During a 10 kA fault, the current pushes a switch's contacts apart. Two iron armatures on the moving arm must then be pulled toward a fixed iron, which is this part.

Measure from the closed arm's centre line, at 50.5 mm from the shaft. The armatures are 15 mm square and together span 25 mm along the shaft. Their faces lie 7.5 mm from the line. The tips, at 66 mm from the shaft, may wear by 1.9 mm as a pair before the irons touch.

The moulded housing offers a pocket 27 mm long and 15.7 wide, with its floor at 24.85 mm. Two lips, 12.7 mm apart, occupy 16.6 to 19.6 mm and must hold the iron back. These sizes hold at the pocket's closed end; 0.6° of draft sets each face back by 0.28 mm at its open end. A live copper bar ends 8.5 mm from the pocket's middle. An estimated 160 N at the tips makes 160 × 66 / 50.5 = 210 N here. We need 12,000 a year.

Iron powder suits a small magnetic block with the same section along its whole length. The die forms the outline and both grooves in one stroke, and 12,000 a year pay for it.

The block is 15 mm wide, to match the armatures, 14.7 mm deep and 26.3 mm long. It spans both of them, so the flux round the arm closes through it.

A groove in each flank, 1.5 mm deep and 3.7 wide, takes the housing's lips. Each lip holds half of the 210 N along the block's length. The grooves lie 0.95 mm behind the middle, which puts the front face 9.8 mm from the arm's line and leaves a 2.3 mm gap. Less 0.2 mm of play, 0.15 of coating and 0.27 of the lips' draft at the armatures' far end, 1.68 mm remain. The armatures' outer edges, 58 mm from the shaft, touch first, and 1.68 × 66 / 58 = 1.9 mm at the tips covers their wear. A full 15 mm square would leave 1.38 mm, and 1.38 × 66 / 58 = 1.6 mm at the tips falls 0.3 mm short, so the front face is set back by 0.3 mm. Drawn against the lips, whose draft averages 0.14 mm, the block's iron stands 2.3 − 0.2 − 0.14 = 1.96 mm from the armatures, so the pull remains that of a 2 mm gap.

An epoxy coat of 0.15 mm insulates the iron, since the live bar ends 1 mm away.

The part in build123d (millimetres):

```python
"""Keeper. The origin lies 17 mm from the closed arm's centre line and 50.5 mm from the shaft;
x points away from the shaft, y away from the arm, and z lies along the shaft."""

from build123d import *

POLE_PITCH = 30
BARRIER = 3
PLAY = 0.1
ARM_NECK = 14
TIP_T = 2
BAR_T = 4
RUNNER_T = 1.5
BAR_FACE = ARM_NECK / 2 + 2 * TIP_T + RUNNER_T  # from the closed arm's middle line
IRON = 15
IRON_GAP = 2
KEEPER_SETBACK = 0.3  # of the front face, which widens the gap to 2.3 for the tips' wear
KEEPER_PLAY = 0.35
KEEPER_CORNER = 0.5
KEEPER_MID, KEEPER_GROOVE = IRON + IRON_GAP, (1.5, 3.7)  # from the closed arm's middle line; deep, wide
KEEPER_L = POLE_PITCH - BARRIER - 2 * KEEPER_PLAY
ANVIL_FACE = BAR_FACE + BAR_T + PLAY
KEEPER_GROOVE_AT = ANVIL_FACE - KEEPER_PLAY + KEEPER_GROOVE[1] / 2 - KEEPER_MID
CUT = Mode.SUBTRACT


def keeper_outline():
    """A square with its front set back and a groove in each flank."""
    deep, wide = KEEPER_GROOVE
    with BuildSketch() as sketch:
        with Locations((0, KEEPER_SETBACK / 2)):
            Rectangle(IRON, IRON - KEEPER_SETBACK)
        with Locations((0, KEEPER_GROOVE_AT)), GridLocations(IRON, 0, 2, 1):
            Rectangle(2 * deep, wide, mode=CUT)
        fillet(sketch.vertices(), KEEPER_CORNER)
    return sketch.sketch


with BuildPart() as keeper:
    extrude(keeper_outline(), KEEPER_L / 2, both=True)

result = keeper.part
```
